This is the motor shaft of a robot joint. It turns at up to 3,000 rpm, and the motor can give 4.1 N m at peak. A wire tube of Ø15 runs right through it at the joint's own slow speed, and must not touch.

Positions from the front face of the front bearing, plus toward the rear:
- Gear input: bore Ø21, rear face at −19, with four M3 screws on Ø29.
- Lip seal for Ø30, from −7 to −2. The shaft is pushed through it from the gear's side, rear end first.
- Front bearing 25 × 37 × 7 at 0.
- Magnet rotor, bore Ø24, from 7 to 50.
- Rear bearing 20 × 32 × 7 at 60.5.
- Brake parts of Ø20 bore, from 67.5 to 79. Two washers among them must turn with the shaft, and a spring at the rear end presses the stack forward with 250 N.
- Encoder hub, bore Ø18, from 81.5 to 85.1. There the wire tube's own bearing begins, and the shaft must end short of it.

3,000 a year.

Everything but the gear input goes on from the rear, so the diameters fall in steps from front to back: Ø38 collar, Ø30 seal land, then about Ø25, Ø24, Ø20 and Ø18. Each bearing stops on a shoulder. A Ø16 bore leaves 0.5 mm round the wire tube.

The thin rear decides the material. Only 1.2 mm of wall is left at the brake flats and 1 mm under the encoder hub, and the seal needs a hard land. C45 steel suits both: it is turned, the land is induction hardened, and the seats are ground.

The front collar is 11 mm thick and takes four M3 threads, with a short pilot of Ø20.99 to centre the gear input. A 29° cone, 2.5 mm long, leads the seal's lip onto its land as the shaft is pushed through. Two flats, 18.4 mm apart, key the brake washers, and a circlip groove behind them holds the 250 N spring.

The part in build123d (millimetres):

```python
"""Large rotor shaft. Z points to the rear, as in the brief, but counts from the joint's own origin: the front bearing's front face is at Z = -41.5."""

import math
from collections import namedtuple
from build123d import *

SHOULDER_OFFSET = 140.5
LEAD = 0.5  # lead-in chamfer
BREAK = 0.3  # broken edge
CLOSE = 0.005  # a side, off the spigots that centre the wave generator and the encoders
SLIP = 0.01  # a side, gap for retaining compound
PRESS = 0.005  # a side, on a bearing's pressed seat
PITCH = {2: 0.4, 2.5: 0.45, 3: 0.5, 4: 0.7, 6: 1, 8: 1}  # M8 is the fine thread of the tool socket
COUNTERBORE = {2: 4.3, 2.5: 5, 3: 6, 4: 7.5}
SUNK = 0.2  # heads lie so far under their face
HUB_COLLAR = 3.6
RING_COLLAR = 3
BOARD = 1.6
LAND = 2  # a keyhole flange stands so far out of its recess: the sliding ring and the band's lip run on its rim
STAR = 2
BRAKE_GAP = 0.8
STAR_ROOM = 1
SLEEVE_LIP = 0.7
SLEEVE_FLOOR = 1
GUARD_WALL = 1
SEAL_CONE, SEAL_ROOM = (1.4, 2.5), 2  # rise and length of a lip seal's lead-in, ISO 6194-1, and the room for it before the bearing


class Module:
    """Sizes of a joint module. Z is its axis, from the output to the cap; X is the axis of its branch."""

    def __init__(self, **sizes):
        self.__dict__.update(sizes)
        self.plate = self.recess + LAND
        self.face = self.rim - self.recess
        self.front = self.face - self.offset
        self.brim = self.front + self.recess
        self.lip = self.front + self.plate
        self.mouth = self.lip + self.spanner_gap
        self.end = self.mouth + self.ring_seat
        self.spline_z = self.front + self.web
        self.inner_z = self.spline_z + self.spline_h
        self.outer_z = self.inner_z + 0.5
        self.hat_z = self.outer_z + self.outer_h
        self.carrier_z = self.hat_z + self.hat_h
        self.shoulder = self.carrier_z + self.carrier_h
        self.wave_z = self.spline_z + 0.5
        self.seal_z = self.carrier_z - self.boss_h
        self.bearing_z = self.seal_z + self.seal[2] + SEAL_ROOM
        self.core_end = self.core_z + self.core_h
        self.rear_z = self.seat - self.shield_spigot
        self.deck = self.seat + self.shield_h
        self.star_z = self.deck + SLEEVE_LIP + BRAKE_GAP
        self.spring_z = self.star_z + STAR + self.lining[1]
        self.clip_z = self.spring_z + self.spring[2]
        self.tail_z = self.clip_z + 2 * self.clip[2] + 0.1
        self.encoder_z = self.tail_z + HUB_COLLAR
        self.absolute_z = self.encoder_z + self.steady[2] + 0.5
        self.tube_end = self.absolute_z + self.encoder_h + RING_COLLAR
        self.post_top = self.board_z + BOARD + self.cap_post
        self.pin_r = self.star_r + self.pin / 4
        self.pin_floor = self.rear_z + SLEEVE_FLOOR
        self.pin_top = self.star_z - BRAKE_GAP
        self.solenoid_z = self.star_z + STAR + STAR_ROOM
        self.guard_r = self.star_r + STAR_ROOM + GUARD_WALL


LARGE = Module(
    name="Large", offset=SHOULDER_OFFSET, r=60, neck_r=59, branch_r=58, rim=66, blend=6, slant=13, slant_z=49, top=84, cap_corner=5,
    swoosh=[(-62, 11), (-48, 14), (-22, 32), (4, 40), (34, 29), (62, 8)],  # the styling step, as heights above the neighbour's rim
    recess=5, flange_r=56, face_circle=100, face_screw=4, face_screw_length=16, keyhole=8.5, twist=9,
    spanner_gap=5, ring_seat=2, ring_r=56.8, ring_wall=1.1, band_wall=1.6, stretch=0.8, hub_r=45, web=8.5,
    gear=25, ratio=121, rated=130, peak=207, speed=150,
    gear_r=55, spline_r=42.5, cup_r=31, race_r=45, spline_h=10, outer_h=19.5, hat_h=3.5, hat_r=42.5, o_ring=(88, 1.5), spline_ring=(65, 1.5),
    gear_screw=4, gear_circle=102, gear_screws=12, gear_screw_length=35,
    output_circle=77, output_screws=16, output_screw_length=20,
    wave_screw=3, wave_circle=29, wave_screw_length=12, collar_r=19, shaft_bore=16,
    carrier_h=4, boss_r=25, boss_h=11, seal=(30, 40, 5), front_bearing=(25, 37, 7), rear_bearing=(20, 32, 7), bearings=(6805, 6804, 6702),
    stator_r=44, gap_r=27, core_z=-23.5, core_h=32, winding=8, rotor_bore=24, lead=(35.5, 180), lead_hole=10,
    seat=24, pilot_r=42.5, room_r=55, shield_spigot=5, shield_h=7, shield_circle=99, shield_angles=[68, 160, 200, 292], shield_screw_length=10,
    star_r=25, star_root=17, star_point=(8, 4), lining=(34, 1), flats=18.4, spring=(20.4, 26, 2), spacer_r=14, clip=(19, 25, 1.2),
    solenoid=(16, 19, 22), plunger=(2.5, 6), pin=8, pin_bore=5.5, sleeve=11, pin_spring=(0.4, 5, 10, 21), brake_angle=105,
    encoder_r=18, encoder_h=4, tail=18, reader_r=33, reader_angle=255, reader_screw_length=25,
    tube=(13, 15), tube_seal=(15, 21, 3), steady=(15, 21, 4), disc_r=18, hub_boss_r=10, hub_circle=28,
    board_z=61, board_r=53, board_hole=9, bundle=5.1, flat=44, post_circle=96, post_angles=[45, 135, 225, 315], cap_post=16,
    window=(22, 38), pocket_rings=[(16, 38), (41, 53)], pocket_depth=30, cap_wall=3,
    sockets={"J1": (22, 10), "J2": (0, -39), "J3": (29, -10), "J4": (0, 20), "J5": (-42.5, -11.5), "J6": (14, 31), "J7": (13, -33), "J8": (25, -23)},
    shaft_tails=(38, 33), branch_tails=(45, 55),  # of the supply pair and the bus pair
)
Holes = namedtuple("Holes", "plane spots d depth thread sink cone ream", defaults=(0, None, 0, False))


def polar(r, angle):
    return r * math.cos(math.radians(angle)), r * math.sin(math.radians(angle))


def circle(d, angles):
    """Places on a bolt circle: at the given angles, or so many evenly spaced astride the X axis."""
    if isinstance(angles, int):
        angles = [(k + 0.5) * 360 / angles for k in range(angles)]
    return [polar(d / 2, a) for a in angles]


def above(z):
    return Plane.XY.offset(z)


def below(z):
    return Plane((0, 0, z), x_dir=(1, 0, 0), z_dir=(0, 0, -1))


def tapped(plane, spots, d, engaged):
    """Blind threads, with room for the tap past the screw and for the drill past the tap."""
    run_out = round(1.5 * PITCH[d] + 0.1, 1)
    return Holes(plane, spots, d, engaged + 2 * run_out, engaged + run_out)


def sunk(d):
    """Counterbore for a socket cap screw."""
    return COUNTERBORE[d], d + SUNK


def chamfered(corners):
    """The outline through (r, z) corners; a third number chamfers its corner."""
    points = []
    for before, here, after in zip(corners[-1:] + corners[:-1], corners, corners[1:] + corners[:1]):
        for other in (before, after) if len(here) > 2 else (here,):
            share = here[2] / math.dist(here[:2], other[:2]) if len(here) > 2 else 0
            points.append((here[0] + (other[0] - here[0]) * share, here[1] + (other[1] - here[1]) * share))
    return points


def half_section(corners):
    with BuildSketch(Plane.XZ) as sketch:
        with BuildLine():
            Polyline(*chamfered(corners), close=True)
        make_face()
    return sketch.sketch


def band(r0, r1, z0, z1):
    return half_section([(r0, z0), (r1, z0), (r1, z1), (r0, z1)])


def drill(*sets):
    """Cuts sets of holes into the part that is being built."""
    for h in sets:
        core = (h.d - PITCH[h.d] if h.thread else h.d) / 2
        wall = [(h.d / 2, 0)]
        if h.sink:
            wall = [(h.sink[0] / 2, 0), (h.sink[0] / 2, -h.sink[1]), (h.d / 2, -h.sink[1])]
        if h.cone:
            wall = [(h.cone / 2, 0), (h.d / 2, (h.d - h.cone) / 2)]
        wall += [(h.d / 2, -h.thread), (core, -h.thread), (core, -h.depth)] if 0 < h.thread < h.depth else [(h.d / 2, -h.depth)]
        cutter = Solid.revolve(half_section([(0, 0), *wall, (0, -h.depth)]).face(), 360, Axis.Z)
        with Locations(*seats(h)):
            add(cutter, mode=Mode.SUBTRACT)


def seats(h, lift=0):
    """A location at each hole of a set, with Z pointing out of it."""
    return [h.plane.location * Pos(u, v, lift) for u, v in h.spots]


def wave_threads(j):
    return tapped(below(j.outer_z), circle(j.wave_circle, 4), j.wave_screw, j.wave_screw_length + sunk(j.wave_screw)[1] - j.spline_h)


def shaft_seats(j):
    """The rotor shaft's ground seats: radius, from, to."""
    step = j.bearing_z + j.front_bearing[2] - 0.2
    return {"pilot": (j.tube_seal[1] / 2 - CLOSE, j.outer_z - 2.5, j.outer_z), "seal": (j.seal[0] / 2, j.seal_z - 1, j.bearing_z),
            "front": (j.front_bearing[0] / 2 + PRESS, j.bearing_z, step), "rotor": (j.rotor_bore / 2 - 2 * SLIP, step, j.rear_z),
            "rear": (j.rear_bearing[0] / 2 + PRESS, j.rear_z, j.tail_z), "tail": (j.tail / 2 - CLOSE, j.tail_z, j.encoder_z - BREAK)}


def rotor_shaft_profile(j, stock=0):
    """A cone leads the seal's lip onto its land. Both bearings stop on shoulders of their catalogue's abutment size."""
    bore, (rise, run) = j.shaft_bore / 2, SEAL_CONE
    pilot, seal, front, rotor, rear, tail = ((r + stock, z0, z1) for r, z0, z1 in shaft_seats(j).values())
    return [(bore, pilot[1], BREAK), (*pilot[:2], BREAK + stock), (pilot[0], j.outer_z), (j.collar_r, j.outer_z, BREAK), (j.collar_r, seal[1], BREAK),
            seal[:2], (seal[0], seal[2] - run * (1 + stock / rise)), (seal[0] - stock - rise, seal[2]), front[:2], (front[0], front[2] - LEAD),
            rotor[:2], (rotor[0], rotor[2], 0.1 + stock), rear[:2], (rear[0], rear[2], 0.2 + stock / 2), tail[:2], (tail[0], tail[2], 0.2 + stock / 2), (bore, tail[2], BREAK)]


def flats_z(j):
    """Where the two flats for the friction washers begin."""
    return j.star_z - j.lining[1] - 0.5


def clip_groove(j):
    """DIN 471: radius, from, to."""
    return j.clip[0] / 2, j.clip_z - 0.1, j.clip_z + j.clip[2]


j = LARGE

root, z0, z1 = clip_groove(j)
with BuildPart() as part:
    revolve(half_section(rotor_shaft_profile(j)))
    revolve(band(root, j.collar_r, z0, z1), mode=Mode.SUBTRACT)
    with BuildSketch(above(flats_z(j))):
        Circle(j.collar_r)
        Rectangle(2 * j.collar_r, j.flats, mode=Mode.SUBTRACT)
    extrude(amount=j.tail_z - flats_z(j), mode=Mode.SUBTRACT)
    drill(wave_threads(j))

result = part.part
```
